- Cover for the lower front corner of a machine cabinet, beside the front doors. One is needed at the right corner and one, mirrored, at the left: 600 a year.
- Datum: cabinet centre line, front plane, floor.
- It covers from 421 to 560 off the centre line, and from 130 to 775 high. Another cover starts at 779.
- Frame post: outer face at 558.5, from 1.5 to 51.5 behind the front plane. It has M4 threads 26.5 behind that plane, at heights 252.5 and 652.5.
- Door jamb: 8 mm steel, its face at 422.5, from 6.5 to 51.5 behind the front plane. The door's lower hinge is screwed to it through this cover by two M4 screws, 10.5 behind the front plane, at heights 230 and 270.
- Side panel: begins 59 behind the front plane; leave a 2 mm seam.
- Loads: hands and knees, and the hinge's clamping.
- Clean room; wiped down.

This is a long cover of constant section with holes, so it is laser cut from 1.5 mm DC01 sheet, bent twice and powder coated.

The section is a channel, 139 mm across the front. Its outer leg is 57 mm deep. That takes it past the post and leaves the 2 mm seam to the side panel. The inner leg is 45 mm deep and lies flat on the door jamb. The hinge screws squeeze it against 8 mm of steel, so the door hangs on the jamb and the thin sheet only acts as a shim.

Left and right would normally be two mirrored parts. Here the post's screws lie 200 mm above and below the pillar's middle, so the channel fits the other corner when it is turned upside down. Only the hinge holes do not match, so I cut a second pair at the other end, 182.5 and 222.5 mm from the middle. The unused pair is backed by the jamb. One part number then serves both corners.

The part in build123d (millimetres):

```python
"""Front pillar, as it stands at the right corner. z = 0 is its middle, 452.5 above the floor; x and y start at the cabinet's centre line and front plane."""

from functools import cache
from typing import NamedTuple
from build123d import *

RIGHT, REAR, UP = (1, 0, 0), (0, 1, 0), (0, 0, 1)
DOWN = (0, 0, -1)
HERE = Location()
BOTH = (-1, 1)
CAP = "ISO4762"
BUTTON = "ISO7380"
SUNK = "ISO10642"
CLEARANCE = {2: 2.4, 3: 3.4, 4: 4.5, 5: 5.5, 6: 6.6, 8: 9, 10: 11, 12: 13.5}
CAP_HEAD = {2: 3.8, 3: 5.5, 4: 7, 5: 8.5, 6: 10, 8: 13, 10: 16, 12: 18}


def facing(point, way, x=None):
    """The place at point whose z axis runs along way."""
    return Location(Plane(point, z_dir=way, x_dir=x))


def grid(xs, ys, zs):
    xs, ys, zs = ([v] if isinstance(v, (int, float)) else v for v in (xs, ys, zs))
    return [(x, y, z) for x in xs for y in ys for z in zs]


def pair(apart, middle=0):
    return (middle - apart / 2, middle + apart / 2)


class Screws(NamedTuple):
    """One screwed joint. The heads bear at seats, sink under the face; grip is the thickness that they clamp. On moving bodies they are set in thread locker."""

    size: int
    length: float
    grip: float
    seats: tuple
    sink: float
    head: str

    def at(self, *places):
        return self._replace(seats=tuple(place * seat for place in places for seat in self.seats))


def screws(size, length, grip, way, points, sink=0, head=CAP):
    return Screws(size, length, grip, tuple(facing(point, way) * Pos(0, 0, -sink) for point in points), sink, head)


HALF = 560
DEPTH = 1260
DARK_HALF = 420
SKIRT = 130
WAIST = 777
SHEET, SEAM = 1.5, 2
TUBE = 50
POST_Y = (SHEET + TUBE / 2, DEPTH - SHEET - TUBE / 2)
BAND = 57
INNER_BAND = 45
PILLAR_IN = DARK_HALF + 1
PILLAR_Z = (SKIRT, WAIST - SEAM)
PILLAR_AT = Pos(0, 0, sum(PILLAR_Z) / 2)
FLIP = Rot(0, 180, 0)


def cover_screws(way, points):
    return screws(4, 8, SHEET, way, points, head=BUTTON)


def side_screws(points):
    """Cover screws at (y, z), on the right and on the left."""
    return {side: cover_screws((side, 0, 0), [(side * HALF, y, z) for y, z in points]) for side in BOTH}


PILLAR_SCREWS = side_screws([(y, z) for y in POST_Y for z in pair(400, sum(PILLAR_Z) / 2)])
HINGE_T = 2
HINGE_HOLES = (40, 15)
DOOR_PIVOT = (PILLAR_IN + HINGE_T, -4.5)
DOOR_HINGES = {side: [facing((side * (PILLAR_IN - HINGE_T), DOOR_PIVOT[1], z), (side, 0, 0), (0, 0, -side)) for z in (250, 980)] for side in BOTH}
DOOR_HINGE_SCREWS = screws(4, 10, HINGE_T + SHEET, DOWN, grid(pair(HINGE_HOLES[0]), HINGE_HOLES[1], 0), head=BUTTON)


def span(size):
    return pair(size) if isinstance(size, (int, float)) else tuple(sorted(size))


def outline(points):
    """A sketch through (u, v) or (u, v, corner radius)."""
    with BuildSketch() as sketch:
        with BuildLine():
            Polyline(*(point[:2] for point in points), close=True)
        make_face()
        for u, v, r in (point for point in points if len(point) == 3):
            fillet(sketch.vertices().sort_by_distance((u, v, 0))[0], r)
    return sketch.sketch


def prism(sketch, x=None, y=None, z=None, mode=Mode.ADD):
    """A sketch extruded along the axis that is given; it is drawn in the other two, in their order."""
    lo, hi = span(x or y or z)
    plane, way = (Plane.YZ.offset(lo), RIGHT) if x else (Plane.XZ.offset(-lo), REAR) if y else (Plane.XY.offset(lo), UP)
    extrude(plane * sketch, amount=hi - lo, dir=way, mode=mode)


def folded(points, t=SHEET, r=None):
    """The section of a sheet that lies to the left of a path, bent at an inside radius of r or one thickness."""
    path, r = [Vector(*point) for point in points], r or t
    ways = [(b - a).normalized() for a, b in zip(path, path[1:])]
    near, far = [], []
    for point, a, b in zip(path, ways[:1] + ways, ways + ways[-1:]):
        other = point + Vector(-a.Y - b.Y, a.X + b.X) * (t / (1 + a.dot(b)))
        turn = a.cross(b).Z
        radii = ((), ()) if abs(turn) < 1e-6 else ((r + t,), (r,)) if turn > 0 else ((r,), (r + t,))
        near.append((point.X, point.Y, *radii[0]))
        far.append((other.X, other.Y, *radii[1]))
    return outline(near + far[::-1])


def drill(*joints, at=HERE):
    """Clearance holes, counterbores and countersinks for these screws, in a piece that lies at at."""
    tools = []
    for s in joints:
        for seat in s.seats:
            plane, d = Plane(at.inverse() * seat), CLEARANCE[s.size]
            tools.append(Solid.make_cylinder(d / 2, s.grip, plane.offset(-s.grip)))
            if s.sink:
                tools.append(Solid.make_cylinder((CAP_HEAD[s.size] + (1 if s.size > 3 else 0.5)) / 2, s.sink, plane))
            if s.head == SUNK:
                deep = 1.12 * s.size - d / 2
                tools.append(Solid.make_cone(d / 2, 1.12 * s.size, deep, plane.offset(-deep)))
    add(tools, mode=Mode.SUBTRACT)


def make_pillar(path):
    with BuildPart() as pillar:
        prism(folded(path), z=PILLAR_Z[1] - PILLAR_Z[0])
        drill(PILLAR_SCREWS[1], at=PILLAR_AT)
    return pillar.part


@cache
def make_front_pillar():
    with BuildPart() as pillar:
        add(make_pillar([(PILLAR_IN, INNER_BAND), (PILLAR_IN, 0), (HALF, 0), (HALF, BAND)]))
        for side, place in ((1, PILLAR_AT), (-1, PILLAR_AT * FLIP)):
            drill(DOOR_HINGE_SCREWS.at(DOOR_HINGES[side][0]), at=place)
    return pillar.part


result = make_front_pillar()
```
